Six earthed M3 screws hold the live cathode of a sputter gun, and each needs a part that keeps screw and cathode apart while passing on the clamping force. That makes 1,200 parts a year.

- Cathode flange: copper, 9 mm thick, with 5.2 mm holes, at up to 1,000 V.
- Behind it lies a ceramic ring, 10 mm thick with 6 mm holes, and then the earthed base that the screws thread into.
- In front, a cover leaves each screw a pocket 8 mm across and 8 mm deep. Two washers, 7 mm across, and the screw's head take 4.1 mm of that depth.
- Tightening torque: 0.3 N m.
- Vacuum of 1e-7 mbar; baking to 80 °C.

Each bush has to insulate at 1,000 V and carry a screw's pull. At 0.3 N m an M3 screw pulls with 0.3 / (0.2 × 0.003) = 500 N. PEEK does both, and suits vacuum and an 80 °C bake. The part is round throughout, so it is turned from rod.

The head is 7.5 mm across, to fit the 8 mm pocket. It bears on the copper outside the 5.2 mm hole, on 22.9 mm², so it sees 22 MPa. At 3.5 mm thick it uses most of the 3.9 mm left under the washers, and it sets the surface path from flange to washer.

The shank is 5 mm across with a 3.2 mm bore, which leaves a 0.9 mm wall between screw and copper. It is 13 mm long: 9 mm through the flange and 4 mm into the ceramic, so the bare screw starts well behind the live face. It ends 6 mm short of the base, so only the head is clamped.

CAD program (CadQuery, mm):

```python
"""Bush."""

import cadquery as cq

BUSH_D = 5
BUSH_BORE = 3.2
BUSH_L = 13
BUSH_HEAD = 7.5
BUSH_HEAD_T = 3.5

result = (
    cq.Workplane("XY")
    .circle(BUSH_HEAD / 2)
    .extrude(BUSH_HEAD_T)
    .union(
        cq.Workplane("XY", origin=(0, 0, BUSH_HEAD_T))
        .circle(BUSH_D / 2)
        .extrude(BUSH_L)
    )
    .faces(">Z")
    .edges()
    .chamfer(0.2)
    .cut(cq.Workplane("XY").circle(BUSH_BORE / 2).extrude(BUSH_HEAD_T + BUSH_L))
)
```
